A two-wheeled floor robot with a front caster needs about 270 g centred at least 100 mm ahead of its axle, so that the caster stays down on slopes. With x forward and y left from the middle of the axle, the weight rests on two bosses, 31 mm above the floor, at (122, 62) and (94, 112), each with a pilot hole for a 2.9 mm tapping screw. It must clear the battery bay's walls (x 104.7 up to y 66, and x 98 up to y 77.5), an 11 mm tower at (82, 85), a wheel well up to x 76.5, a rim wall at radius 160.4 and a circuit board 57 mm above the floor, in damp household air, 300,000 times a year.

Only mass and fit matter here, so I want a dense, cheap material in a shape that needs no machining. Pressed iron powder at about 6.8 g/cm³ suits that: a flat plate with straight sides comes from one die at this volume, holes included. At that density its pores are open and would soak up plating bath, which later seeps out and corrodes the iron. So the plate is sealed with resin after sintering, and zinc plating then keeps off the damp.

At that density 270 g takes 40 cm³. The free floor between bay, tower and rim gives about 28.5 cm², so the plate is 14 mm thick. Its top lies at 45 mm, and the screw heads still pass under the board.

The outline is a bent band with 4 mm corners. A hollow of 6 mm radius leads it round the corner of the battery bay. Two 3.4 mm holes clear the screws.

CAD program (build123d, mm):

```python
"""Counterweight: x and y from the middle of the axle, z up from its underside, which lies 31 mm above the floor."""

import math
from build123d import *

ADD = Mode.ADD
CUT = Mode.SUBTRACT
DRAFT = 0.6


def polar(r, angle, about=(0, 0)):
    return about[0] + r * math.cos(math.radians(angle)), about[1] + r * math.sin(math.radians(angle))


WEIGHT_CORNERS = [(110, 46, 4), (130, 48, 4), (136, 70, 4), (114, 104, 4), (83, 132, 4), (85, 99, 4), (100, 66, -6)]
WEIGHT_SCREWS = [(122, 62), (94, 112)]
WEIGHT_T = 14


def outline(*circles):
    """The face inside a band drawn anticlockwise round circles (x, y, r); a negative r is a hollow."""
    runs = []
    for (x, y, r), (u, v, q) in zip(circles, circles[1:] + circles[:1]):
        normal = math.degrees(math.atan2(v - y, u - x) - math.acos((r - q) / math.hypot(u - x, v - y)))
        runs.append((normal, polar(r, normal, (x, y)), polar(q, normal, (u, v))))
    with BuildSketch(mode=Mode.PRIVATE) as sketch:
        with BuildLine():
            for (before, _, arrive), (after, leave, end), (x, y, r) in zip(runs[-1:] + runs, runs, circles):
                if r:
                    turn = (after - before) % 360 - (360 if r < 0 else 0)
                    ThreePointArc(arrive, polar(r, before + turn / 2, (x, y)), leave)
                Line(leave, end)
        make_face()
    face = sketch.face()
    return face if face.normal_at().Z > 0 else -face


def discs(d, *places):
    return [Face(Wire.make_circle(d / 2, Plane((*at, 0)))) for at in places or [(0, 0)]]


def rise(faces, z0, z1, mode=ADD, draft=DRAFT, on=Plane.XY):
    """Extrudes faces from height z0 of a plane to z1, narrowing on the way by the draft."""
    solids = []
    for face in faces if isinstance(faces, list) else [faces]:
        solid = Solid.extrude_taper(face, (0, 0, abs(z1 - z0)), draft) if draft else Solid.extrude(face, (0, 0, abs(z1 - z0)))
        solids.append(on.location * Pos(0, 0, z0) * (solid if z1 > z0 else solid.mirror(Plane.XY)))
    add(solids, mode=mode)


def bore(faces, z0, z1, on=Plane.XY):
    rise(faces, z0, z1, CUT, 0, on)


with BuildPart() as weight:
    rise(outline(*WEIGHT_CORNERS), 0, WEIGHT_T, draft=0)
    bore(discs(3.4, *WEIGHT_SCREWS), 0, WEIGHT_T)

result = weight.part
```
